Needed 1,200 times a year: the end of a robot joint module, which closes its tube, cools its driver board and carries the neighbouring link. From z = 0 at the tube's end, z pointing inward, the tube is 57 mm outside and 52 inside. It has M2.5 countersunk holes at z = 3.5, at 45, 135, 225 and 315 degrees, and a 24 mm wide notch for plugs at 0 degrees. On some joints a lid closes this notch, and its barbs, 23.6 mm across, catch behind the cover's rim. The board's face lies at z = 6.5, with a 1 mm soft heat pad outside 41 mm diameter and two screw heads, 1.6 high, at ±75 degrees on 45.4 mm. A rubber cable clamp reaches z = 1.7 and wants 0.5 mm of squeeze. Behind comes either a 15 x 21 x 4 bearing or a link with a 21 mm pilot, 3 long, and M3 screws on 46 mm at 90, 180, 270 or 60, 120, 240, 300 degrees, bending it with 8 N m. A fork passes at z = -3.5.

Everything here is round about one axis, so the cover is turned from 6061, which also conducts the board's heat; the notches and holes are milled.

A flange 2.5 mm thick continues the 57 mm barrel and stays 1 mm clear of the fork. The spigot runs to z = 5.75, which squeezes the heat pad from 1 to 0.75 mm. Two notches 6 mm wide clear the board's screw heads. The floor lies at z = 2.2 and so presses the cable clamp by 0.5 mm.

One seat, 20.99 mm across and 4 deep, serves both the bearing and the link's pilot. All seven M3 threads are cut in every cover, so one piece fits every joint. With three screws, 8 N m puts up to about 165 N on the worst one. The rim between the 41 mm pocket and the spigot is 5.5 mm thick, enough for these threads and for the four radial M2.5. Those see up to about 95 N.

The model, in OpenSCAD:

```openscad
// Rear cover. z = 0 is its outer face, 2.5 mm outside the tube's end, and z points inward.

$fn = 96;
eps = 0.01;

MODULE_D = 57;
BACK_T = 2.5;
BACK_PCD = 46;
DIAGONALS = [45, 135, 225, 315];
SNUG = 0.01;
SLIP = 0.03;
BACK_PILOT_D = 21 - SNUG;
PITCH = [[2, 0.4], [2.5, 0.45], [3, 0.5], [4, 0.7], [5, 0.8], [6, 1], [8, 1.25], [10, 1.5], [12, 1.75]];

IDLER_BEARING = [15, 21, 4];  // 6702
// from the module's back
COVER_FLOOR = 4.7;
RIM_SCREW_Z = 6;
WIRE_Z = 7;
DRIVER_Z = 9;
DRIVER_SEAT_D = 52;
POCKET_D = 41;
DRIVER_ANGLES = [-75, 75];
// in the cover's spigot, over each of the board's screws
HEAD_NOTCH_W = 6;
HEAD_NOTCH_Z = 7;
HEAT_PAD_T = 1;
HEAT_PAD_SQUEEZE = 0.25;
SPIGOT_Z = DRIVER_Z - HEAT_PAD_T + HEAT_PAD_SQUEEZE;
// the notch in housing and cover through which the harness is plugged in
BAY_ROOT = 14;
BAY_HALF_W = 12;
BAY_R = 3;
BAY_NECK_HALF_W = 11.2;  // behind the sockets the cover's notch is narrower, so that a lid's barbs pass the housing freely
// of the screws by which a link holds a rear cover
FOREARM_ANGLES = [90, 180, 270];
FORK_ANGLES = [60, 120, 240, 300];

// A tapped hole going up from z = 0; the thread is plain at its major diameter.
module tapped(size, length) {
    pitch = lookup(size, PITCH);
    r = (size - pitch) / 2;
    depth = length + 2 * pitch;
    rotate_extrude()
        polygon([
            [0, -eps], [size / 2, -eps], [size / 2, length],
            [r, length], [r, depth], [0, depth + r / tan(59)]
        ]);
}

module rim_threads(d, z) {
    for (a = DIAGONALS)
        rotate([0, 0, a])
            translate([d / 2, 0, z])
                rotate([0, -90, 0])
                    tapped(2.5, 7);
}

module cut_bay(z0, z1, half = BAY_HALF_W) {
    translate([0, 0, z0])
        linear_extrude(z1 - z0)
            offset(r = BAY_R) offset(delta = -BAY_R)
                translate([BAY_ROOT, -half])
                    square([MODULE_D - BAY_ROOT, 2 * half]);
}

module cover_profile() {
    spigot = (DRIVER_SEAT_D - SLIP) / 2;
    rim = MODULE_D / 2;
    pilot = BACK_PILOT_D / 2;
    polygon([
        [POCKET_D / 2, SPIGOT_Z],
        [spigot - 0.4, SPIGOT_Z], [spigot, SPIGOT_Z - 0.4],
        [spigot, BACK_T],
        [rim - 0.3, BACK_T], [rim, BACK_T - 0.3],
        [rim, 0.5], [rim - 0.5, 0],
        [pilot + 0.3, 0], [pilot, 0.3],
        [pilot, IDLER_BEARING[2]],
        [9.5, IDLER_BEARING[2]],
        [9.5, COVER_FLOOR],
        [POCKET_D / 2, COVER_FLOOR]
    ]);
}

module cover_holes() {
    rim_threads(DRIVER_SEAT_D, RIM_SCREW_Z);
    for (a = concat(FOREARM_ANGLES, FORK_ANGLES))
        rotate([0, 0, a])
            translate([BACK_PCD / 2, 0, 0])
                tapped(3, 6);
}

// Its spigot takes the driver board's heat through the pad, and its floor presses the harness clamp.
module cover() {
    difference() {
        rotate_extrude($fn = 240) cover_profile();
        cut_bay(-eps, WIRE_Z + eps, BAY_NECK_HALF_W);
        cut_bay(WIRE_Z, SPIGOT_Z + eps);
        for (angle = DRIVER_ANGLES)
            rotate([0, 0, angle])
                translate([0, -HEAD_NOTCH_W / 2, HEAD_NOTCH_Z])
                    cube([MODULE_D / 2, HEAD_NOTCH_W, SPIGOT_Z - HEAD_NOTCH_Z + eps]);
        cover_holes();
    }
}

cover();
```
